- Grey ring between the white lower and upper shells of a robot's cap, which is filled with disinfectant fog. The colours must meet in clean lines.
- Datum: the lower shell's rim, on the cap's axis.
- The lower shell ends there at outside radius 149, with a lip 3 high at radii 145.5 to 147.15.
- The upper shell begins 24 higher at outside radius 147.5. Its rim has a rebate 3 deep inside radius 145.85.
- All three become one sealed cap, which is never opened again.
- It bears the upper shell and six small nozzles, and now and then a hand.
- 1,000 a year, wiped daily.

As a separate ring it is painted grey on its own, and nobody has to mask a line round a finished cap. ABS matches its neighbours and glues well to them where it is bare, so the jig that holds the ring for painting must cover both laps.

The skin runs straight from radius 149 to 147.5. That lean of 3.6 degrees also lets it leave the mould, which parts at the lower rim. A 3.5 mm wall leaves room for half-thickness laps.

At the foot a rebate 3.2 deep, out to radius 147.35, takes the lower shell's lip. At the top a lip of its own, 1.65 thick, stands 2.8 mm up inside the upper shell. Both laps have 0.2 of radial play for glue, and they centre the three pieces. The visible edges stay sharp, so that each colour ends in a crisp line.

In height each lap has 0.2 of play, for both neighbours' laps measure 3. Were each lip as high as its rebate is deep, a little glue or scatter at a lip's end would hold the visible joint open.

The part in build123d (millimetres):

```python
"""Cap band. Heights count from the floor under the robot: the lower shell's rim, the brief's datum, lies at z = BAND_Z."""

import math
from build123d import *

WALL = 3.5
LIP, LAP, LAP_PLAY = 1.65, 3, 0.2  # lap joint between two shells
LAP_END = 0.2  # play in height: this ring's rebate is deeper, and its lip lower, than the neighbours' LAP
CAP_WALL = 3.5
BAND_Z = 1277
BAND_TOP = 1301
CAP_BAND = [(149, BAND_Z), (147.5, BAND_TOP)]


def outline(corners):
    """A sketch through corners (x, y) or (x, y, blend radius)."""
    with BuildSketch() as sketch:
        Polygon(*[c[:2] for c in corners], align=None)
        for x, y, *blend in corners:
            if blend and blend[0] > 0:
                fillet(sketch.vertices().sort_by_distance((x, y, 0))[0], blend[0])
    return sketch.sketch


def inset(corners, depth, least=0.5):
    """The same run of corners, moved to its left by depth."""
    ways = [(Vector(b[:2]) - Vector(a[:2])).normalized() for a, b in zip(corners, corners[1:])]
    moved = []
    for corner, a, b in zip(corners, [ways[0], *ways], [*ways, ways[-1]]):
        spot = Vector(corner[:2]) + Vector(-a.Y - b.Y, a.X + b.X) * (depth / (1 + a.dot(b)))
        blend = max(corner[2] - math.copysign(1, a.cross(b).Z) * depth, least) if len(corner) > 2 else 0
        moved.append((spot.X, spot.Y, blend))
    return moved


def wall_line(corners, depth, least=0.5):
    """The inside of a shell's wall, with no blend under least: an upright end keeps its height, so that rims are flat."""
    line = inset(corners, depth, least)
    for end, near in ((0, 1), (-1, -2)):
        run, rise = (corners[near][k] - corners[end][k] for k in (0, 1))
        if abs(rise) > abs(run):
            line[end] = (line[end][0] + (corners[end][1] - line[end][1]) * run / rise, corners[end][1])
    return line


def turned(corners):
    with BuildPart() as body:
        revolve(Plane.XZ * outline(corners), Axis.Z)
    return body.part


def shell(corners, wall, least=0.5):
    return turned(corners + wall_line(corners, wall, least)[::-1])


def ring(inner, outer, z0, z1):
    return turned([(inner, z0), (outer, z0), (outer, z1), (inner, z1)])


def cut(*bodies):
    add(list(bodies), mode=Mode.SUBTRACT)


def lap_lip(radius, z, way):
    """The inner half of a wall of that outer radius, standing on past its rim."""
    return ring(radius - WALL, radius - WALL + LIP, *sorted((z - way * 0.5, z + way * (LAP - LAP_END))))


def lap_seat(radius, z, way):
    """The rebate that takes the lip."""
    return ring(radius - WALL - 2, radius - WALL + LIP + LAP_PLAY, *sorted((z - way, z + way * (LAP + LAP_END))))


with BuildPart() as band:
    add(shell(CAP_BAND, CAP_WALL))
    cut(lap_seat(CAP_BAND[0][0], BAND_Z, 1))
    add(lap_lip(CAP_BAND[1][0], BAND_TOP, 1))

result = band.part
```
